A press roller in a feed mill runs on two ball bearings. This part closes its outer end against meal, and turns with it round a still arm.

Datum: the roller's outer end face; lengths run outward.
- The roller has a Ø47 bearing seat and four M4 threads on a 55 mm circle.
- The outer bearing ends 3 mm inside the face. Its outer ring must be kept from moving out; its inner ring stands still.
- A circlip on the arm stands out 1.2 mm from the bearing and reaches radius 15 mm.
- The arm beyond is Ø19.8. A felt ring, 3 mm thick and 4 mm wide, rubs on it.
- The roller's axis is 34 mm above a turning die, and 32 mm when worn.
- The chamber's wall is round, with a radius of 77 mm, and lies 14 mm outside the face on the roller's axis.

Order quantity: 3,000 a year.

The load is light and all surfaces are round, so S235 turned from bar is enough; no face here wears against metal.

A disc of Ø63 × 3 mm carries four Ø4.5 holes. Its size comes from the die: it stays 2.5 mm clear of it when the roller is new and still 0.5 mm when the roller is worn out.

On the inside a ring-shaped spigot, Ø46.9 outside and Ø40 inside, reaches 3 mm into the seat. It meets only the bearing's outer ring. The hollow within it clears the circlip and the still inner ring.

Toward the outside a boss of Ø36 brings the middle to 6 mm. That is thick enough for a closed groove, Ø28 and 3 mm wide, in which the felt ring sits and wipes the arm. The metal itself passes the arm with a Ø20.8 hole, 0.5 mm clear all round. On its axis the cover ends 8 mm short of the chamber's round wall; at the disc's rim nearly 4 mm remain. The heads of the four M4 screws come closest: hexagon heads, 2.8 mm high, pass the wall with about 1.5 mm. Cap screws, with heads 4 mm high, would leave only about 0.5 mm and must not take their place.

The model, in OpenSCAD:

```openscad
// Roller cover.

$fn = 96;

ROLLER_BEARING = [20, 47, 14, 28.6];
ROLLER_FELT = [4, 3];
ROLLER_FELT_Z = 1.5;
ROLLER_W = 39;
ROLLER_IN = 24;
ROLLER_END = 6;
ROLLER_SPACER = 2;
RACE_RELIEF = 40;
COVER_D = 63;
COVER_T = 3;
COVER_BOSS = [36, 6];
COVER_PCD = 55;
JOURNAL_R = ROLLER_IN + ROLLER_END;
CLIP_R = JOURNAL_R + 2 * ROLLER_BEARING[2] + ROLLER_SPACER;

hole = ROLLER_BEARING[0] / 2 + 0.4;
spigot = ROLLER_BEARING[1] / 2 - 0.05;
depth = ROLLER_IN + ROLLER_W - CLIP_R;
relief = RACE_RELIEF / 2;
boss = COVER_BOSS[0];
height = COVER_BOSS[1];
width = ROLLER_FELT[0];
thickness = ROLLER_FELT[1];
eps = 0.01;

module circle_of(pcd, count, start = 0) {
    for (k = [0 : count - 1])
        rotate([0, 0, start + 360 * k / count])
            translate([pcd / 2, 0, 0])
                children();
}

difference() {
    rotate_extrude()
        polygon([
            [hole, 0], [relief, 0], [relief, -depth],
            [spigot - 0.5, -depth], [spigot, 0.5 - depth], [spigot, 0],
            [COVER_D / 2, 0], [COVER_D / 2, COVER_T],
            [boss / 2, COVER_T], [boss / 2 - 1, height], [hole, height]
        ]);

    translate([0, 0, ROLLER_FELT_Z])
        cylinder(d = ROLLER_BEARING[0] + 2 * width, h = thickness);

    circle_of(COVER_PCD, 4, 45)
        translate([0, 0, -eps])
            cylinder(d = 4.5, h = COVER_T + 2 * eps);
}
```
